The back of a refrigerated bench instrument needs a removable cover that lets its warm air out. Most of the power taken in, about 900 W at most, ends as heat inside, and a fan draws room air in through the right side.

The opening is 616 mm wide and 299 high. Measure y from its centreline and z from its lower edge. The cover lies against steel rails with M4 threads:
- z 6 and z 293, at y 0 and ±207
- y ±302, at z 55 and z 235

The side rails reach 12 mm in from the opening's edges. A post 20 mm wide stands behind the centreline.

A mains fuse holder, 58 mm long and 14 mm deep with bare spring clips, sits 11 mm behind the cover, below z 20 and about 170 mm to one side of the centreline, so the cover may come off only with a tool, and it must be earthed. It carries nothing but its own weight. The room is a laboratory with splashes of water and ethanol. Plan for 300 a year.

A flat 2 mm sheet of DC01 steel is enough, because ten screws hold it against rails all round. It measures 614 × 297 mm, which leaves 1 mm at each edge of the opening for the coat and for folding errors in the cabinet.

Warm air gathers under the roof, so the slots sit high: two rows of 61, each slot 4.8 × 50 mm. They open 122 × 235 = 28,700 mm², less a little that the post hides. The field is 581 mm wide and stays clear of the side rails. At 4.8 mm the slots keep fingers out. The lowest 174 mm of the sheet have no slots, so nothing pokes straight in at the fuse. It is not safe from above, though: a splash or a piece of wire that gets through the slots can fall about 160 mm onto its bare clips. The fuse holder's designer is therefore asked for an insulating hood over clips and tabs, closed on top and down all sides to the holder's base, with a notch at one end for the leads. It needs 59 × 15 mm inside, to slip over the holder, and 40 mm of height, so that the leads can bend above their tabs. With walls of 1.5 mm it clears the lower rail by 3 mm and this cover by 9 mm. The instrument must not be plugged in without it.

A turret punch makes all 122 slots with one tool. Screw holes are 4.5 mm for M4. One 4 mm hole takes a pressed earth stud, so the cover stays earthed by its lead when it is unscrewed. The sheet is powder coated.

CAD program (CadQuery, mm):

```python
"""Rear panel, drawn in its place in the cabinet.

x runs back from the cabinet's front, y from its right side, z up from the bench.
The opening's centreline is at y = 310 and its lower edge at z = 17.
"""

import cadquery as cq

DEPTH, WIDTH, T = 640, 620, 2
BASE = 15  # height of the feet
FLOOR = BASE + T
ROOF = BASE + 303
BACK = DEPTH - 10  # outer face of the recessed rear panel
RAIL_W = 12
SLOT_W, SLOT_L, SLOT_PITCH, SLOT_ROW = 4.8, 50, 9.6, 54.5
REAR_VENTS, REAR_VENT_Z = (61, 2), BASE + 230
RAIL_Y, RAIL_Z = (103, 310, 517), (BASE + 57, BASE + 237)
STUD = (448, 100)
RAILS = (FLOOR + RAIL_W / 2, ROOF - T - RAIL_W / 2)
SIDE_RAILS = (T + RAIL_W / 2, WIDTH - T - RAIL_W / 2)
REAR_SCREWS = [(y, z) for z in RAILS for y in RAIL_Y] + [(y, z) for y in SIDE_RAILS for z in RAIL_Z]


vents = (
    cq.Workplane("YZ", origin=(BACK, WIDTH / 2, REAR_VENT_Z))
    .rarray(SLOT_PITCH, SLOT_ROW, *REAR_VENTS)
    .slot2D(SLOT_L, SLOT_W, 90)
    .extrude(-T)
)

panel = (
    cq.Workplane("YZ", origin=(BACK, 0, 0))
    .moveTo(WIDTH / 2, (BASE + ROOF) / 2)
    .rect(WIDTH - 2 * T - 2, ROOF - BASE - 2 * T - 2)
    .pushPoints(REAR_SCREWS)
    .circle(2.25)
    .pushPoints([STUD])
    .circle(2)
    .extrude(-T)
    .cut(vents)
)

result = panel
```
